This hub carries the two folding blades of a 940 mm drone propeller on top of its motor. From the motor's axis, the motor's flat top is 48 mm across and has M4 threads at (±10, ±14.5) mm, and the shaft's 18 mm round head stands 4 mm above it to centre the hub; the blades turn on 12 mm steel bushes at (±37.5, 0), each held down by an M6 bolt from above and sunk 2 mm into the hub, with 26 mm washers round them. At 3,800 rpm the propeller lifts 255 N and takes 10 N·m, and each blade pulls outward with about 4.5 kN, roughly half of it on the hub and half on a strap above the blades. Spray reaches it, and 1,600 a year are required.

Lift bends the two ends of the hub upward. Each blade gives about 128 N at three quarters of its radius, 328 mm from the edge of the motor's top, so 42 N·m. A section 30 mm wide and 10 mm thick has 500 mm³, which gives 84 N/mm². The middle is weaker: across the shaft's bore 24 of its 42 mm are left, so 400 mm³, and 128 N at 342 mm from the screws make 44 N·m, which gives 110 N/mm². The outward pull adds little. That suits 7075-T6, whose fatigue strength is about 160 N/mm², and leaves some room. The hub is anodised, since spray would pit the bare alloy.

The outline is 105 mm long. It is 30 mm wide under the washers and 42 mm in the middle, where the shaft's bore and four screws take metal away.

Outline, bore and all holes are milled in one set-up, so the blade bolts lie true to the 18 mm centring bore and the propeller starts near balance. Seats 12.05 mm wide and 2 mm deep hold the bushes sideways, so the bolts are not left to take the pull alone. Below them 8 mm of M6 thread remains.

CAD program (CadQuery, mm):

```python
"""Prop hub."""

import cadquery as cq

SIDES = (1, -1)
CLEAR = {3: 3.4, 4: 4.5, 5: 5.5, 6: 6.6}


def both_sides(half):
    """The corners of an outline from those of its right half."""
    return [*half, *[(-x, y) for x, y in reversed(half)]]


def four_quarters(quarter):
    """The corners of an outline from those of its front right quarter."""
    return both_sides([*quarter, *[(x, -y) for x, y in reversed(quarter)]])


SHAFT_HEAD_D = 18
HUB_T = 10
HUB_HALF = 15
HUB_SCREWS = [(x, y) for x in (-10, 10) for y in (-14.5, 14.5)]
BUSH_D = 12
BUSH_SEAT = 2  # sunk into the hub
PIVOT_D = 6
PIVOT_R = 37.5  # blade bolts, from the shaft

# x, y and corner radius of the front right quarter
HUB_PLAN = [(15, -21, 6), (23, -HUB_HALF, 8), (PIVOT_R + HUB_HALF, -HUB_HALF, HUB_HALF - 0.5)]

hub = (
    cq.Workplane("XY")
    .polyline(four_quarters([(x, y) for x, y, _ in HUB_PLAN]))
    .close()
    .extrude(HUB_T)
)
for x, _, radius in HUB_PLAN:
    hub = hub.edges("|Z").filter(lambda e: abs(abs(e.Center().x) - x) < 0.01).fillet(radius)

result = (
    hub.faces(">Z")
    .workplane(origin=(0, 0, HUB_T))
    .pushPoints([(0, 0)])
    .hole(SHAFT_HEAD_D)
    .pushPoints(HUB_SCREWS)
    .hole(CLEAR[4])
    .pushPoints([(side * PIVOT_R, 0) for side in SIDES])
    .cboreHole(PIVOT_D, BUSH_D + 0.05, BUSH_SEAT)
)
```
